Find me a spring that keeps the dust flap of a car's key slot closed, 100,000 a year. The flap is a 0.3 mm steel plate, 5.6 x 9 mm, hinged on a 1 mm pin, and it opens 80 degrees when the key pushes in. The pin's axis lies 0.6 mm behind the plate. The spring has to live round that pin, in a 3 mm gap between the flap's two knuckles. The gap continues 1.7 mm into the flap, so there is metal to press on only beyond that. On the other side it can lean on a wall beside the pin, about 1.1 mm from the pin's axis, that runs 4.2 mm deep from that axis. The key should hardly feel it, but the flap mustn't hang open or buzz. Water and salt get in, and nobody will ever oil it.

A torsion coil is the only form that fits round the pin. Stainless spring wire, 301, needs no coating, which wire this thin could hardly carry evenly.

The wire is 0.2 mm and the mean coil radius 0.7 mm, so the bore of 1.2 mm runs free on the 1 mm pin. About 8.2 turns at a pitch of 0.25 mm make it 2.3 mm long, inside the 3 mm gap.

That gives about 0.007 N mm a degree. Wound 25 degrees when shut, it holds the flap with 0.18 N mm. With the flap open it is wound 105 degrees and gives 0.75 N mm, which the hand won't notice. The wire then sees 32 x 0.75 / (π x 0.2³), about 950 MPa, moderate for hard-drawn stainless wire.

One leg, 3.5 mm long, lies along the wall. The other, 2.2 mm, reaches about 0.6 mm past the edge of the flap's notch.

The program draws the free shape, in which the coil ends 67 degrees past its eighth turn. In place, with the flap shut, it ends at 92 degrees. Made to that shape the spring would have no preload, and the flap would hang loose.

The part in CadQuery (millimetres):

```python
"""Shutter spring in its free shape; round the pin with the flap shut, it is wound 25 degrees tighter."""

from math import asin, atan2, cos, degrees, hypot, radians, sin
import cadquery as cq

FLAP_NOTCH = 1.7
CURL_R = 0.6
FLAP_WIRE = 0.2
FLAP_COIL_R = 0.7
FLAP_TURNS = 8
FLAP_PITCH = 0.25
FLAP_LEGS = (3.5, 2.2)
FLAP_LEAN = 4.5
FLAP_PRELOAD = 25  # degrees that the spring is wound with the flap shut


def leg_angle(along, out, reach):
    """How far a spring's tangent leg turns to pass the point (along, out) at a distance of reach from the coil's axis."""
    return degrees(asin(reach / hypot(along, out)) - atan2(out, along))


def torsion_path(radius, pitch, turns, legs):
    helix = cq.Wire.makeHelix(pitch, pitch * turns, radius)
    a = radians(360 * turns)
    start = cq.Vector(radius, 0, 0)
    end = cq.Vector(radius * cos(a), radius * sin(a), pitch * turns)
    first = cq.Edge.makeLine(start - cq.Vector(0, legs[0], 0), start)
    last = cq.Edge.makeLine(end, end + cq.Vector(-sin(a), cos(a), 0) * legs[1])
    return cq.Wire.assembleEdges([first, *helix.Edges(), last])


def shutter_path():
    """In place, one leg bears on the wall beside the pin, the other behind the flap; free, the coil is less wound by the preload."""
    angle = 90 + leg_angle(FLAP_NOTCH, CURL_R, FLAP_COIL_R + FLAP_WIRE / 2) - FLAP_LEAN
    return torsion_path(FLAP_COIL_R, FLAP_PITCH, FLAP_TURNS + (angle - FLAP_PRELOAD) / 360, FLAP_LEGS)


path = shutter_path()
d = FLAP_WIRE

result = (
    cq.Workplane("ZX", origin=(FLAP_COIL_R, -FLAP_LEGS[0], 0))
    .circle(d / 2)
    .sweep(cq.Workplane(obj=path), transition="transformed")
)
```
